Inside the base of an assembly arm, a circuit board, a back-up battery and the main cable bundle need a carrier that comes out with the rear panel when the battery is changed. Measure from the panel's inner face, its centre line, and the table.

Two M4 screws come through the panel at ±40 mm, 64 mm up. Everything must pass a window 140 mm wide, from 42 to 170 mm up. The board is 54 x 112 mm, with M3 pillars on 44 x 102 mm, centred 74 mm in. The battery is 32 x 62 x 17 mm, with M3 ears 76 mm apart, centred 25 mm in. The 20 mm bundle crosses 101 mm in, 112 mm up, and needs two ties 22 mm apart. Two M4 earth screws are wanted beside the battery. The panel draws out 80 mm and mustn't tip far. We need 400 a year.

One piece of 4 mm steel sheet, laser cut and bent, does all of this without tooling. The thickness gives the M4 screws a full diameter of thread, so no nuts are needed behind the panel.

The back stands against the panel up to 74 mm. The floor is 124 mm wide, 8 mm clear of the window on each side, with its underside 4 mm above the sill. It carries tapped holes for pillars, battery and earth screws.

At its inner end a 44 mm tongue rises beside the bundle. Two pairs of slots, 18 mm apart in height, let a tie pass round the cables and through the sheet. The tongue ends in a hook at 168 mm, 2 mm under the window's top, so it still passes through. If the drawn-out panel tips, this end comes up under the window's edge and holds it. Bends have an inner radius of one sheet thickness.

The part in CadQuery (millimetres):

```python
"""Cable shelf. x runs inward from the panel's inner face at x = -230 (x = 0 is the arm's shoulder axis), y from the panel's centre line, z from the table."""

import cadquery as cq

PLATE_T = 4
PANEL_X = -230
PANEL_Z = 106
WINDOW_H = 128
TIE_BRIDGE, TIE_SLOT, TIE_PITCH = 18, (10, 4), 22
SHELF_Z, SHELF_W, SHELF_BACK_Z, SHELF_SCREWS = 46, 124, 74, [(-40, 64), (40, 64)]
TONGUE_X, TONGUE_W, TIE_Z = -119, 44, 112
HOOK_X, HOOK_Z = -86, PANEL_Z + WINDOW_H / 2 - 2  # with the panel drawn out, the tongue's end bears under the window's top
BOARD_X = -156
BOARD_HOLES = [(x, y) for x in (-22, 22) for y in (-51, 51)]
BATTERY_X, BATTERY_EARS, SHELF_EARTHS = -205, [(0, -38), (0, 38)], [(-210, -54), (-194, -54)]


def shifted(points, dx):
    return [(x + dx, y) for x, y in points]


def folded(outline, inner, outer, width, y=0):
    """Sheet bent at these inner and outer corners of its outline, with an inner radius of one thickness."""
    sheet = cq.Workplane("XZ", origin=(0, y, 0)).polyline(outline).close().extrude(width / 2, both=True)
    for corners, radius in ((inner, PLATE_T), (outer, 2 * PLATE_T)):
        for x, z in corners:
            sheet = sheet.edges(cq.selectors.NearestToPointSelector((x, y, z))).fillet(radius)
    return sheet


SHELF_M3 = shifted(BOARD_HOLES, BOARD_X) + shifted(BATTERY_EARS, BATTERY_X)
SHELF_FRONT = TONGUE_X - PLATE_T - 1

back, floor, tongue, hook = PANEL_X + PLATE_T, SHELF_Z + PLATE_T, TONGUE_X + PLATE_T, HOOK_Z - PLATE_T

shelf = folded(
    [
        (PANEL_X, SHELF_BACK_Z),
        (PANEL_X, SHELF_Z),
        (SHELF_FRONT, SHELF_Z),
        (SHELF_FRONT, floor),
        (back, floor),
        (back, SHELF_BACK_Z),
    ],
    inner=[(back, floor)],
    outer=[(PANEL_X, SHELF_Z)],
    width=SHELF_W,
)
shelf = shelf.union(
    folded(
        [
            (SHELF_FRONT, SHELF_Z),
            (tongue, SHELF_Z),
            (tongue, hook),
            (HOOK_X, hook),
            (HOOK_X, HOOK_Z),
            (TONGUE_X, HOOK_Z),
            (TONGUE_X, floor),
            (SHELF_FRONT, floor),
        ],
        inner=[(TONGUE_X, floor), (tongue, hook)],
        outer=[(tongue, SHELF_Z), (TONGUE_X, HOOK_Z)],
        width=TONGUE_W,
        y=TIE_PITCH / 2,
    )
)

# The harness is tied between these slots.
tie_slots = (
    cq.Workplane("YZ", origin=(TONGUE_X, TIE_PITCH / 2, TIE_Z))
    .rarray(TIE_PITCH, TIE_BRIDGE, 2, 2)
    .slot2D(*TIE_SLOT)
    .extrude(PLATE_T)
)
m3_holes = cq.Workplane("XY", origin=(0, 0, SHELF_Z)).pushPoints(SHELF_M3).circle(3 / 2).extrude(PLATE_T)
earth_holes = cq.Workplane("XY", origin=(0, 0, SHELF_Z)).pushPoints(SHELF_EARTHS).circle(4 / 2).extrude(PLATE_T)
panel_holes = cq.Workplane("YZ", origin=(PANEL_X, 0, 0)).pushPoints(SHELF_SCREWS).circle(4 / 2).extrude(PLATE_T)

result = shelf.cut(tie_slots).cut(m3_holes).cut(earth_holes).cut(panel_holes)
```
